Design a prosthetic knee's head. It carries the socket and bends 150° round a hydraulic housing whose shaft is already in place.

Datum: knee axis; y back, z up, mm; angles from rear toward top.

- Shaft: passes sideways only across its 13 mm flats, at 223°.
- Drive hubs: x ±21.2 to ±26, diameter 26, tongue 13.3 wide to radius 22 at 223°, arms 10 wide to radius 21.5 at 151° and 295°; pressed in, with disc and arms 0.03 oversize.
- Housing: radius 28.3, tooth 30.1, width 38.8; straight stop at z 19.5.
- Rubber stops: 14 x 8.2 x 4, at x ±8.5, y -28.4.
- Alignment pyramid: M24 x 1, y -12, neck z 45.4, dome radius 25.
- Lock shaft: diameter 5.95 at y -11.5, z 32.3; pawl 13 wide, held by a 3 mm detent ball in front of it; collars of diameter 9 from x ±22 outward.
- Rod pins: M5 at y 17.7, z -3.1.
- Side caps: diameter 48; one leg of each snaps through a 6.2 mm hole in the cheek, at radius 17.5, 43°.

Load: 1,470 N with 100 N·m either way. Wet. 3,000 yearly.

The head links a narrow pyramid to two drive hubs astride the housing, so it becomes a fork. Aluminium 7075-T6 is strong for its weight. At this volume I forge the fork, with the gap between its cheeks punched in, and mill it on five sides.

The shaft is already in the housing, so each cheek has a 13.5 mm slot from its centre out to the lower front. The head slides on across the shaft's flats, and the hubs then fill the slots. Each cheek ends in a ring of 28.5 mm radius and is 4.8 mm thick at the hub.

The underside is stepped to clear housing, tooth and pawl. Pockets 3.5 mm deep leave the rubber stops 0.5 mm proud of the metal.

On top, a 25 mm radius dome surrounds the M24 x 1 thread, and two M4 screws from below key the pyramid. A seat in front takes a kneeling pad. Paint protects the outside. Alone, it leaves the hub seats, threads and inner faces bare against stainless hubs and pyramid, and there 7075 pits in the wet. So the whole head is anodised 0.01 mm thick before it is painted. Half of that film stands out from the metal, so the hub seats are cut 0.005 mm wider on each face; without this, the hubs' oversize of 0.03 mm becomes 0.04 mm.

CAD program (CadQuery, mm):

```python
"""Yoke."""

from math import cos, hypot, radians, sin, sqrt
import cadquery as cq

SIDES = (1, -1)
PYRAMID_D = 18
DOME_R, DOME_FOOT_R = 25, 16.9
DOME_DROP = sqrt(DOME_R**2 - (PYRAMID_D / 2) ** 2)  # from the pyramid's neck down to the dome's centre
PYRAMID_Y = -12
KNEE_NECK_Z = 45.4
PLUG_THREAD, PLUG_FLOOR_Z, PLUG_PILOT = 24, 37.4, 1.6  # M24 x 1 in the yoke
DOG_AT = 6.8
DOG_THREAD = 4
HEAD_ROWS = [(-12, 24.4, -39.5, 15, 5, 5), (8, 24.4, -39.5, 15, 5, 5), (20, 24, -39.5, 15, 5, 5), (28, 23.3, -38.3, 14, 4.5, 5),
             (34, 21.7, -36, 11.5, 3.8, 4), (38, 19.7, -33, 8.5, 3, 3), (39.6, 18.6, -31.2, 7.4, 2.5, 2.5)]
RING_R, RING_EDGE, YOKE_HALF, CHEEK_X, RECESS_X = 28.5, 2, 27, 21.2, 26
HEAD_REAR, BROW_Y, BROW_Z, CHIN = 6, -34, 20, (-26.5, -9)
FOREHEAD, FOREHEAD_SLOPE = (-35.6, 34), 47  # the flat above the kneeling pad
VAULT_HALF, RIM_WAY_Z, TOOTH_WAY_Y, NAPE_R = 19.8, 22, -22.9, 5
VAULT = [(-21.3, 27.9), (-7, 28.7), (2.5, 31.5)]  # front and top of each step in the head's underside
KEYHOLE_ANGLE, KEYHOLE_W = 223, 13.5
HUB_D = 26
FILM_RISE = 0.005  # anodised 0.01 thick, each face grows by this; the hub seats are cut so much wider
ARM_L, ARM_W, ARMS = 21.5, 10, (-72, 72)  # the hub's front arm drives the yoke, its rear arm ties the keyhole shut
CAP_R = 24
CAP_LEG_R = 17.5
CAP_LEG_HOLE = 6.2
PAD_Y = -33.5
PAD_TOP = 34.5
PAD_HALF = (18, 15)
PAD_STEP = (-36.5, 27)
STOP_POCKET = (14, 8.2)
STOP_ROOT = 1
STOP_T = 4
STOP_X = 8.5
STOP_Y = -28.4
LOCK = (-11.5, 32.3)
LOCK_BORE = 6
COLLAR_D = 9
COLLAR_X = 22
PAWL_W = 13
PAWL_ROOF_Z = 36.6
DETENT_BORE_L = 19
CREST_HALF = 6.2
NOSE_Z = 19.5
CRANK_R = 18
CRANK_ANGLE = -10
CRANK_THREAD = 5


def polar(r, angle, about=(0, 0)):
    return about[0] + r * cos(radians(angle)), about[1] + r * sin(radians(angle))


def dome_z(r):
    """Height of the dome at that radius, from the pyramid's neck."""
    return sqrt(DOME_R**2 - r**2) - DOME_DROP


CRANK = polar(CRANK_R, CRANK_ANGLE)
VAULT_Z = VAULT[0][1]


def across(x=0.0):
    """A plane square to the knee axis, with (y, z) as its coordinates."""
    return cq.Workplane("YZ", origin=(x, 0, 0))


def facing(y=0.0):
    """A plane that looks forward, with (x, z) as its coordinates."""
    return cq.Workplane("XZ", origin=(0, y, 0))


def panel(plane, u0, u1, v0, v1):
    return plane.center((u0 + u1) / 2, (v0 + v1) / 2).rect(u1 - u0, v1 - v0)


def blend(rows, at):
    """The row at that height, on curves that pass through the given rows and never overshoot them."""
    rates = [[(v - u) / (b[0] - a[0]) for u, v in zip(a, b)] for a, b in zip(rows, rows[1:])]
    slopes = [rates[0], *([2 * p * q / (p + q) if p * q > 0 else 0 for p, q in zip(a, b)] for a, b in zip(rates, rates[1:])), rates[-1]]
    k = sum(row[0] < at for row in rows[1:-1])
    h = rows[k + 1][0] - rows[k][0]
    t = (at - rows[k][0]) / h
    return [(1 + 2 * t) * (1 - t) ** 2 * a + t * (1 - t) ** 2 * h * p + t * t * (3 - 2 * t) * b + t * t * (t - 1) * h * q
            for a, b, p, q in zip(rows[k], rows[k + 1], slopes[k], slopes[k + 1])]


def loop(points):
    """A smooth closed curve through the points."""
    edge = cq.Edge.makeSpline([cq.Vector(*p) for p in points], periodic=True, parameters=list(range(len(points) + 1)))
    return cq.Wire.assembleEdges([edge])


def sculpted(rows, count):
    """A smooth upright body through rows of (z, half width, front, rear, fullness in front, fullness behind)."""
    loops = []
    for k in range(count + 1):
        z, half, front, rear, *full = blend(rows, rows[0][0] + (rows[-1][0] - rows[0][0]) * k / count)
        points = []
        for angle in range(90, 450, 10):
            u, v = polar(1, angle)
            n = full[v > 0]
            size = (abs(u) ** n + abs(v) ** n) ** (-1 / n)
            points.append((half * u * size, (front + rear) / 2 + (rear - front) / 2 * v * size, z))
        loops.append(loop(points))
    return cq.Workplane(obj=cq.Solid.makeLoft(loops))


def pad_seat(play):
    low, high = PAD_HALF
    seat = (
        facing(PAD_Y)
        .polyline([(-low - play, BROW_Z - 10 * play), (low + play, BROW_Z - 10 * play),
                   (high + play, PAD_TOP + play), (-high - play, PAD_TOP + play)])
        .close()
        .extrude(10)
        .edges("|Y and >Z")
        .fillet(5)
    )
    return seat.cut(brow_wall())


def brow_wall():
    """What stands in the pad's seat, in front of the extension stops."""
    return panel(across(-30), PAD_STEP[0], 0, 0, PAD_STEP[1]).extrude(60)


def hub_seat(over, tongue, tongue_w):
    """The drive hub's seat, with the keyhole turned to its place."""
    seat = across(-30).circle(HUB_D / 2 + over).extrude(60)
    seat = seat.union(panel(across(-30), 0, tongue, -tongue_w / 2, tongue_w / 2).extrude(60))
    arm = (
        panel(across(-30), 0, ARM_L + over, -over - ARM_W / 2, ARM_W / 2 + over)
        .extrude(60)
        .edges("|X")
        .fillet(3.2 + over)
    )
    for angle in ARMS:
        seat = seat.union(arm.rotate((0, 0, 0), (1, 0, 0), angle))
    return (
        seat.edges("|X")
        .filter(lambda e: hypot(e.Center().y, e.Center().z) < HUB_D / 2 + 1)
        .fillet(3.2 - over)
        .rotate((0, 0, 0), (1, 0, 0), KEYHOLE_ANGLE)
    )


def head_side():
    forehead = (
        panel(across(-30), -20, 20, 0, 20)
        .extrude(60)
        .rotate((0, 0, 0), (1, 0, 0), FOREHEAD_SLOPE)
        .translate((0, *FOREHEAD))
    )
    return (
        across(-30)
        .polyline([CHIN, (HEAD_REAR, CHIN[1]), (HEAD_REAR, 45), (-45, 45), (-45, BROW_Z), (BROW_Y, BROW_Z)])
        .close()
        .extrude(60)
        .edges(cq.selectors.NearestToPointSelector((0, BROW_Y, BROW_Z)))
        .fillet(1.6)
        .cut(forehead)
        .union(across(-30).circle(RING_R - 0.05).extrude(60))
        .edges(cq.selectors.NearestToPointSelector((0, HEAD_REAR, RING_R)))
        .fillet(NAPE_R)
    )


DOG_SCREWS = [(side * DOG_AT, PYRAMID_Y - DOG_AT) for side in SIDES]

yoke = sculpted(HEAD_ROWS, 24).intersect(head_side())
yoke = yoke.union(across(-YOKE_HALF).circle(RING_R).extrude(2 * YOKE_HALF).edges("%CIRCLE").fillet(RING_EDGE))

rim = PLUG_THREAD / 2
middle = (DOME_FOOT_R + rim) / 2
dome = (
    cq.Workplane("XZ", origin=(0, PYRAMID_Y, KNEE_NECK_Z))
    .moveTo(0, -6)
    .lineTo(DOME_FOOT_R, -6)
    .lineTo(DOME_FOOT_R, dome_z(DOME_FOOT_R))
    .threePointArc((middle, dome_z(middle)), (rim, dome_z(rim)))
    .lineTo(0, dome_z(rim))
    .close()
    .revolve(360, (0, 0), (0, 1))
)
yoke = yoke.union(dome)

depth = KNEE_NECK_Z - PLUG_FLOOR_Z
neck = cq.Workplane("XY", origin=(0, PYRAMID_Y, KNEE_NECK_Z))
yoke = yoke.cut(neck.circle(PLUG_THREAD / 2).extrude(-(depth - PLUG_PILOT)))
yoke = yoke.cut(neck.circle((PLUG_THREAD - 1) / 2).extrude(-depth))
yoke = yoke.cut(
    cq.Workplane("XY", origin=(0, 0, VAULT_Z))
    .pushPoints(DOG_SCREWS)
    .circle(DOG_THREAD / 2)
    .extrude(PLUG_FLOOR_Z - VAULT_Z)
)

# the room between the cheeks, stepped over the housing and the pawl
pawl = PAWL_W / 2 + 0.15
yoke = yoke.cut(panel(cq.Workplane("XY", origin=(0, 0, BROW_Z)), -CHEEK_X, CHEEK_X, -50, 50).extrude(-70))
for top, half, front, rear, radius in ((RIM_WAY_Z, CHEEK_X, VAULT[0][0], 50, 6.2),
                                       *((z, VAULT_HALF, y, 50, 6.2) for y, z in VAULT),
                                       (RIM_WAY_Z, CREST_HALF + 1.8, TOOTH_WAY_Y, 0, 2.2),
                                       (PAWL_ROOF_Z, pawl, LOCK[0] - 4.8, 3.8, 2.2),
                                       (PAWL_ROOF_Z, pawl + 2.1, LOCK[0] - 4.8, LOCK[0] - 0.2, 2.2)):
    step = panel(cq.Workplane("XY", origin=(0, 0, top)), -half, half, front, rear).extrude(-70)
    yoke = yoke.cut(step.edges("|Z").fillet(radius))

yoke = yoke.cut(hub_seat(FILM_RISE, RING_R + 6, KEYHOLE_W))
yoke = yoke.cut(pad_seat(0.15))

stop_pocket = (
    cq.Workplane("XY")
    .slot2D(*STOP_POCKET)
    .extrude(STOP_T)
    .faces(">Z")
    .edges()
    .fillet(STOP_ROOT)
)
for side in SIDES:
    yoke = yoke.cut(across(side * RECESS_X).circle(CAP_R + 0.2).extrude(side * 5))
    yoke = yoke.cut(across(side * COLLAR_X).center(*LOCK).circle((COLLAR_D + 0.5) / 2).extrude(side * 6))
    yoke = yoke.cut(stop_pocket.translate((side * STOP_X, STOP_Y, NOSE_Z)))

through = [(LOCK, LOCK_BORE), (CRANK, CRANK_THREAD), (polar(-CAP_LEG_R, KEYHOLE_ANGLE), CAP_LEG_HOLE)]
for at, d in through:
    yoke = yoke.cut(across(-30).center(*at).circle(d / 2).extrude(60))

# detent
for d, length in ((4, 6.5), (3.3, DETENT_BORE_L)):
    yoke = yoke.cut(facing(PAD_Y).center(0, LOCK[1]).circle(d / 2).extrude(-length))

result = yoke
```
